Two leads, 6 and 3 mm thick, run down the far mast upright of a hire truck and need cover from knocks. Design that cover; we need 200 a year.

The upright is a channel whose face toward the body is 54 mm wide. Take that face, the upright's outer side and the floor as datum. The 6 mm lead comes in from above at about 1,895, and both turn into the body at 1,008. A bar crosses the upright's side at 1,940. The body's rear wall stands 31 mm before the face at height 1,060.

The upright has M6 threads in its outer side, 26 mm behind the face, at heights 872, 935 and 1,830.

The cover also holds a light switch bracket by two M4 screws at height 1,669, 10 and 28 mm in from the outer side. The switch's 3 mm lead enters at 1,619 from the inward side.

Folded sheet suits a long, light cover at this number. It is 2 mm DC01, laser-cut and bent to a channel, whose long outer leg lies on the upright's side and takes the three M6 screws.

The channel leaves 25 x 38 mm inside, ample for both leads. Its front stands 27 mm before the upright, so 4 mm remains to the body's wall. It runs from 1,060 to 1,858. Below that only a flat tail goes on to 850, which reaches the two lower screws and leaves the leads free to turn into the body.

Sheet of 2 mm is too thin for good M4 threads, so the bracket gets two 5.4 mm holes for clinch nuts. A 10 mm hole with room for a grommet lets in the switch's lead. Cut edges are broken by 0.3 mm.

The part in FreeCAD (millimetres):

```python
"""Far duct. x runs toward the body, with the upright's face at x = 140; its outer side lies at y = 290, and z is the height above the floor."""

import FreeCAD as App
import Part
from FreeCAD import Vector

EDGE_BREAK = 0.3  # on cut edges that a hand meets
MAST_X = 37
MAST_DEPTH = 103
MAST_HALF = 290
MAST_FRONT = MAST_X + MAST_DEPTH
DUCT_FRONT, DUCT_INNER, DUCT_T, DUCT_Z, DUCT_REAR, DUCT_TAIL = 167, 250, 2, (1060, 1858), 96, 850
DUCT_X, DUCT_SCREW_X, DUCT_SCREW_Z = 153, 114, (872, 935, 1830)
SWITCH_SCREW_Y = (262, 280)
FLAG_TOP = 165
LIFT = 1510
LIFT_OVERRUN = 6
FAR = Vector(0, 1, 0)
NOSE = Vector(1, 0, 0)
UP = Vector(0, 0, 1)
PASS = {3: 3.4, 4: 4.5, 5: 5.5, 6: 6.6, 8: 9, 10: 11, 12: 13.5, 16: 17.5}
CLINCH = {4: (5.4, 7.9), 5: (6.4, 8.7)}  # a clinch nut's hole and body


def dress(part, thickness):
    """Breaks the cut edges of a plate, flat or bent, but for round holes and those left square. It is done by hand, where neither tumbler nor router can."""

    def bend_line(edge):
        return edge.BoundBox.ZLength > 1 and edge.CenterOfMass.x > DUCT_FRONT - 3 * thickness

    edges = [e for e in part.Edges if len(e.Vertexes) == 2 and abs(e.Length - thickness) > 0.05 and not bend_line(e)]
    return part.makeChamfer(EDGE_BREAK, edges)


SWITCH_Z = FLAG_TOP + LIFT - LIFT_OVERRUN
SWITCH_LEAD, SWITCH_LEAD_D = Vector(DUCT_X, DUCT_INNER, SWITCH_Z - 50), 10


def duct():
    """A channel on the upright's face toward the body, with a long leg on its outer side."""
    outer = MAST_HALF + DUCT_T
    lip = MAST_FRONT + 1
    r_in, r_out = DUCT_T, 2 * DUCT_T  # bend radii
    bend_x = DUCT_FRONT - r_out
    bend_y0, bend_y1 = DUCT_INNER + r_out, outer - r_out

    def line(x0, y0, x1, y1):
        return Part.makeLine(Vector(x0, y0, DUCT_TAIL), Vector(x1, y1, DUCT_TAIL))

    def bend(y, radius, start, end):
        return Part.makeCircle(radius, Vector(bend_x, y, DUCT_TAIL), UP, start, end)

    section = Part.Wire([
        line(lip, DUCT_INNER, bend_x, DUCT_INNER),
        bend(bend_y0, r_out, 270, 360),
        line(DUCT_FRONT, bend_y0, DUCT_FRONT, bend_y1),
        bend(bend_y1, r_out, 0, 90),
        line(bend_x, outer, DUCT_REAR, outer),
        line(DUCT_REAR, outer, DUCT_REAR, MAST_HALF),
        line(DUCT_REAR, MAST_HALF, bend_x, MAST_HALF),
        bend(bend_y1, r_in, 0, 90),
        line(DUCT_FRONT - DUCT_T, bend_y1, DUCT_FRONT - DUCT_T, bend_y0),
        bend(bend_y0, r_in, 270, 360),
        line(bend_x, DUCT_INNER + DUCT_T, lip, DUCT_INNER + DUCT_T),
        line(lip, DUCT_INNER + DUCT_T, lip, DUCT_INNER),
    ])
    channel = Part.Face(section).extrude(Vector(0, 0, DUCT_Z[1] - DUCT_TAIL))

    # below the channel only the tail of the long leg remains
    tail_x = MAST_FRONT - 6
    below = Part.makeBox(DUCT_FRONT + 1 - tail_x, outer - DUCT_INNER + 2, DUCT_Z[0] - DUCT_TAIL + 1,
                         Vector(tail_x, DUCT_INNER - 1, DUCT_TAIL - 1))
    channel = channel.cut(below)

    for z in DUCT_SCREW_Z:
        channel = channel.cut(Part.makeCylinder(PASS[6] / 2, DUCT_T + 2, Vector(DUCT_SCREW_X, MAST_HALF - 1, z), FAR))
    return channel


part = duct()
for y in SWITCH_SCREW_Y:
    part = part.cut(Part.makeCylinder(CLINCH[4][0] / 2, DUCT_T + 2, Vector(DUCT_FRONT - DUCT_T - 1, y, SWITCH_Z), NOSE))
part = part.cut(Part.makeCylinder(SWITCH_LEAD_D / 2, DUCT_T + 2, SWITCH_LEAD - FAR, FAR))
part = dress(part, DUCT_T)

result = part
Part.show(result)
```
